A small round pot at the very back of a motor holds the blower's terminals, and it needs a cover. The pot is 80 mm across. Seen from behind, its M4 threads, 10 deep, sit at radius 29 at 0, 180 and 270 degrees; the cable comes in near the top. A sponge gasket, 1.2 thick, lies on the rim, and washers at the screws hold it at 0.8.

This is the rearmost point of the motor, so keep it thin, with no heads standing out. Splashes reach it. Make it for 400 motors a year.

Thickness is set by the screws. An M4 sunk head goes 2.5 mm deep, so 3 mm sheet is the next gauge that keeps it flush.

The lid is a plain 80 mm disc, laser-cut from 5052-H32 and painted. It covers the pot's full width, so the gasket is pressed out to its edge. The three countersunk holes follow the pot's threads at radius 29. As they are unevenly spaced, the lid fits in one position only.

The model, in CadQuery:

```python
"""Pot lid."""

import math
import cadquery as cq

CLEARANCE = {3: 3.4, 4: 4.5, 5: 5.5, 6: 6.6, 8: 9.0, 10: 11.0}
SUNK_HEAD = {4: 8.96, 5: 11.2}  # ISO 10642
POT_D = 80
POT_SCREW_R = 29
POT_SCREW_ANGLES = (0, 180, 270)
POT_LID_T = 3


def polar(radius, angle):
    return radius * math.cos(math.radians(angle)), radius * math.sin(math.radians(angle))


POT_HOLES = [polar(POT_SCREW_R, angle) for angle in POT_SCREW_ANGLES]

result = (
    cq.Workplane("XY")
    .circle(POT_D / 2)
    .extrude(POT_LID_T)
    .faces(">Z")
    .workplane(origin=(0, 0, POT_LID_T))
    .pushPoints(POT_HOLES)
    .cskHole(CLEARANCE[4], SUNK_HEAD[4], 90)
)
```
